The first gear of a robot's wrist-roll drive sits directly on a small servo motor.

- Motor shaft: 11 mm diameter with a flat 1 mm deep, no key; it reaches 40 mm from the motor's face.
- Mating wheel: 110 teeth, module 0.8, 20° pressure angle, no profile shift. Its teeth lie 24 to 32 mm from the motor's face, on a centre distance of 52.4 mm.
- Torque: 90 N m at the joint at peak, through a total ratio of 52.4, so 1.7 N m here. It reverses constantly.
- Speed: about 2,800 rpm, in grease.
- Quantity: 400 a year.

A centre distance of 52.4 mm at module 0.8 needs 131 teeth in all, so this gear has 21. Its tip is 18.4 mm and its root 14.8 mm. Over an 11.1 mm bore that leaves 1.85 mm of wall, too little for a set screw or a keyway.

The bore therefore repeats the shaft's flat, and retaining compound fills the 0.05 mm gap. At 1.7 N m the bond on the round part of the bore carries about 1.1 MPa even without help from the flat.

The teeth are 10 mm wide against the wheel's 8, so 1 mm of misplacement either way costs no contact. Tooth force is 1.7 N m over 8.4 mm, about 205 N, which gives roughly 100 MPa at the root. Wear matters more than strength here, so I hob the gear from 16MnCr5 and case-harden it. Each tooth is thinned by 0.04 mm for running clearance.

CAD program (build123d, mm):

```python
"""Motor 4 pinion. Its bore has the flat of the motor's shaft, and is bonded with retaining compound.

The shaft points along +x, and the motor's face lies at x = 120, so the gear stands 23 to 33 from that face.
"""

import math
from collections import namedtuple
from build123d import *

CUT = Mode.SUBTRACT
CENTRE = (0, 0)
GLUE_GAP = 0.1


def point(axis, at, level):
    return Vector({"x": (level, at[0], at[1]), "y": (at[0], level, at[1]), "z": (at[0], at[1], level)}[axis])


def spot(axis, at, level, way=1):
    """A place whose own z runs along the axis, or against it."""
    return Location(Plane(point(axis, at, level), x_dir=point(axis, (1, 0), 0), z_dir=point(axis, CENTRE, way)))


def polar(radius, angle, about=CENTRE):
    return about[0] + radius * math.cos(math.radians(angle)), about[1] + radius * math.sin(math.radians(angle))


def oblong(u0, u1, v0, v1, r):
    """The corner circles of a rounded rectangle."""
    return [(u1 - r, v0 + r, r), (u1 - r, v1 - r, r), (u0 + r, v1 - r, r), (u0 + r, v0 + r, r)]


def inset(circles, by):
    return [(u, v, r - by) for u, v, r in circles]


def outline(axis, circles, level):
    """The face inside a band laid anticlockwise round circles (u, v, radius); a negative radius is a hollow corner."""
    if len(circles) == 1:
        return Face(Wire.make_circle(circles[0][2], Plane(spot(axis, circles[0], level))))
    pairs = list(zip(circles, circles[1:] + circles[:1]))
    normals = [math.degrees(math.atan2(b[1] - a[1], b[0] - a[0]) - math.acos((a[2] - b[2]) / math.dist(a[:2], b[:2]))) for a, b in pairs]
    edges = []
    for k, (a, b) in enumerate(pairs):
        turn = (normals[k] - normals[k - 1]) % 360 - 360 * (a[2] < 0)
        arc = [point(axis, polar(a[2], normals[k - 1] + turn * f, a), level) for f in (0, 0.5, 1)]
        if a[2]:
            edges.append(Edge.make_three_point_arc(*arc))
        edges.append(Edge.make_line(arc[2], point(axis, polar(b[2], normals[k], b), level)))
    return Face(Wire(edges))


def prism(axis, circles, start, end, draft=0, edge=0, back=0):
    """An outline drawn from start to end, narrowing by the draft, its far edge rounded; back lengthens it at the start."""
    way, slope = math.copysign(1, end - start), math.tan(math.radians(draft))
    with BuildPart() as part:
        foot = outline(axis, inset(circles, -back * slope), start - way * back)
        if draft:
            loft([foot, outline(axis, inset(circles, abs(end - start) * slope), end)], ruled=True)
        else:
            extrude(foot, abs(end - start) + back, dir=point(axis, CENTRE, way))
        if edge:
            fillet(part.edges().group_by(Axis((0, 0, 0), point(axis, CENTRE, way)))[-1], edge)
    return part.part


def rod(axis, diameter, start, end, at=CENTRE):
    return Solid.make_cylinder(diameter / 2, abs(end - start), Plane(spot(axis, at, min(start, end))))


class Gear(namedtuple("Gear", "module teeth shift start end thinned", defaults=[0.05])):
    """Involute spur teeth, 20 degrees, between two levels; shift and thinning are in modules."""

    @property
    def tip(self):
        return self.module * (self.teeth + 2 + 2 * self.shift)

    @property
    def root(self):
        return self.tip - 4.5 * self.module

    @property
    def backlash(self):
        return self.thinned * self.module

    def half_tooth(self, radius):
        """Half the angle that a tooth takes up at this radius, in degrees."""
        pressure, pitch_radius = math.radians(20), self.module * self.teeth / 2
        roll = math.acos(min(pitch_radius * math.cos(pressure) / radius, 1))
        thick = self.module * (math.pi / 2 + 2 * self.shift * math.tan(pressure)) - self.backlash
        return math.degrees(thick / 2 / pitch_radius + math.tan(pressure) - pressure - math.tan(roll) + roll)

    def gaps(self, axis):
        """What the hob takes from the blank."""
        foot, top = max(self.module * self.teeth / 2 * math.cos(math.radians(20)), self.root / 2 + 0.3 * self.module), self.tip / 2 + 0.05
        levels = [(self.root / 2, 0.15 * self.module), (foot, 0), ((foot + top) / 2, 0), (top, 0)]  # radius, root fillet
        flanks = [[point(axis, polar(r, 360 * k / self.teeth + side * (self.half_tooth(r) + math.degrees(more / r))), self.start) for r, more in levels]
                  for k in range(self.teeth) for side in (-1, 1)]
        edges = [e for a, b, c in zip(flanks[::2], flanks[1::2], flanks[2::2] + flanks[:1]) for e in (
            Edge.make_line(*a[:2]), Edge.make_three_point_arc(*a[1:]), Edge.make_line(a[3], b[3]), Edge.make_three_point_arc(*b[:0:-1]),
            Edge.make_line(b[1], b[0]), Edge.make_line(b[0], c[0]))]
        rim = outline(axis, [(0, 0, self.tip / 2 + 1)], self.start).outer_wire()
        return Solid.extrude(Face(rim, [Wire(edges)]), point(axis, CENTRE, self.end - self.start))


Motor = namedtuple("Motor", "square length flange pilot circle screw shaft reach key")
WRIST_MOTOR = Motor(60, 115, 7, 50, 70, 4, 11, 40, 0)
SHAFT_FLAT = 1
MOTOR_4_PINION = Gear(0.8, 21, 0, 143, 153)
BELT_PITCH = 5


def flatted(axis, diameter, start, end):
    return rod(axis, diameter, start, end) - shaft_flat(axis, diameter, start, end)


def pitch_radius(teeth):
    return teeth * BELT_PITCH / (2 * math.pi)


def shaft_flat(axis, diameter, start, end):
    return prism(axis, oblong(diameter / 2 - SHAFT_FLAT, diameter, -diameter, diameter, 0), start, end)


with BuildPart() as part:
    add(rod("x", MOTOR_4_PINION.tip, MOTOR_4_PINION.start, MOTOR_4_PINION.end))
    add([flatted("x", WRIST_MOTOR.shaft + GLUE_GAP, MOTOR_4_PINION.start, MOTOR_4_PINION.end), MOTOR_4_PINION.gaps("x")], mode=CUT)

result = part.part
```
